- Closes the bottom of an upright screw axis and steadies the screw's lower end.
- Datum: screw axis and the lower end of the aluminium axis body.
- Bearing: 6 x 19 x 6, pressed on the screw's tail, its top level with the body's end. All thrust is taken at the screw's top, about 240 mm higher; this end must be free to move lengthwise.
- Body: 68 wide, its back 34 behind the axis. M3 threads at -28, 0 and 28, 30 behind the axis.
- Front cover: inside width 64, inner face 30 ahead of the axis, sides reaching back to 19 ahead. It ends 8 below the datum. Its M3 screws are 21 each side, 4 below the datum.
- Work passes underneath, so nothing may hang below the cover.
- 300 machines a year, one each.

Eight millimetres is all the height there is, and bearing, screw heads and cover threads share it. The plate is milled from 6061-T6, and the bearing seat is bored.

The 19 mm seat is 6.8 deep, so 0.8 stays free under the bearing. Aluminium outgrows the steel screw by about 11 x 10⁻⁶ x 240 x 20 = 0.05 mm over 20 degrees, so the bearing never bottoms. A ledge 1.2 thick with a 16 mm bore remains below it.

The M3 heads sink 3.5 from underneath and stay flush. The front part is 63.6 wide and slips into the cover with 0.2 each side. Behind it the plate widens to the body's 68. The cover's threads lie at half thickness in the front edge.

CAD program (CadQuery, mm):

```python
"""Z foot plate. Origin: screw axis at the plate's underside, 8 below the axis body's lower end; z points up."""

import cadquery as cq

PITCH = {2.5: 0.45, 3: 0.5, 4: 0.7, 5: 0.8, 6: 1}
CLEAR = {2.5: 2.9, 3: 3.4, 4: 4.5, 5: 5.5, 6: 6.6}
COUNTERBORE = {2.5: 5.1, 3: 6.1, 4: 7.8, 5: 9.5, 6: 10.5}
LEAD_IN = 0.5
TAIL_BEARING = (6, 10.2, 19, 6)
Z_W = 68
Z_BACK = 34
Z_SKIRT_Y = -19
Z_FRONT = -30
Z_COVER_T = 2
Z_PORTS = [(-28, 30), (0, 30), (28, 30)]
Z_FOOT_T = 8
Z_COVER_SCREWS_X, Z_COVER_LAP = (-21, 21), 4


def mirrored(half):
    """The corners of a symmetric outline from those of its right half."""
    return [*half, *((-x, y) for x, y in reversed(half))]


def z_plate_outline():
    edge, inside = Z_W / 2, Z_W / 2 - Z_COVER_T - 0.2
    return mirrored([(inside, Z_FRONT), (inside, Z_SKIRT_Y + 2), (edge, Z_SKIRT_Y + 6), (edge, Z_BACK)])


_, _, outside, width = TAIL_BEARING

plate = (
    cq.Workplane("XY")
    .polyline(z_plate_outline())
    .close()
    .extrude(Z_FOOT_T)
    .edges("|Z")
    .filter(lambda e: abs(e.Center().y - (Z_SKIRT_Y + 2)) < 0.1)
    .fillet(6)
    .edges("|Z and (<Y or >Y)")
    .fillet(1)
)

# A fitting bore with its lead-in.
plate = (
    plate.copyWorkplane(cq.Workplane("XY", origin=(0, 0, Z_FOOT_T)))
    .cboreHole(outside - 3, outside, width + 0.8)  # the tail bearing floats
    .faces(">Z")
    .edges(cq.selectors.RadiusNthSelector(-1))
    .chamfer(LEAD_IN)
)

# Screw holes, counterbored from the underside.
plate = plate.cut(cq.Workplane("XY").pushPoints(Z_PORTS).circle(CLEAR[3] / 2).extrude(Z_FOOT_T))
plate = plate.cut(cq.Workplane("XY").pushPoints(Z_PORTS).circle(COUNTERBORE[3] / 2).extrude(3.5))

# Blind threads; the tap drill runs three pitches deeper.
plate = (
    plate.copyWorkplane(cq.Workplane("XZ", origin=(0, Z_FRONT, 0)))
    .pushPoints([(x, Z_FOOT_T - Z_COVER_LAP) for x in Z_COVER_SCREWS_X])
    .cboreHole(3 - PITCH[3], 3, 7, depth=7 + 3 * PITCH[3])
)

result = plate
```
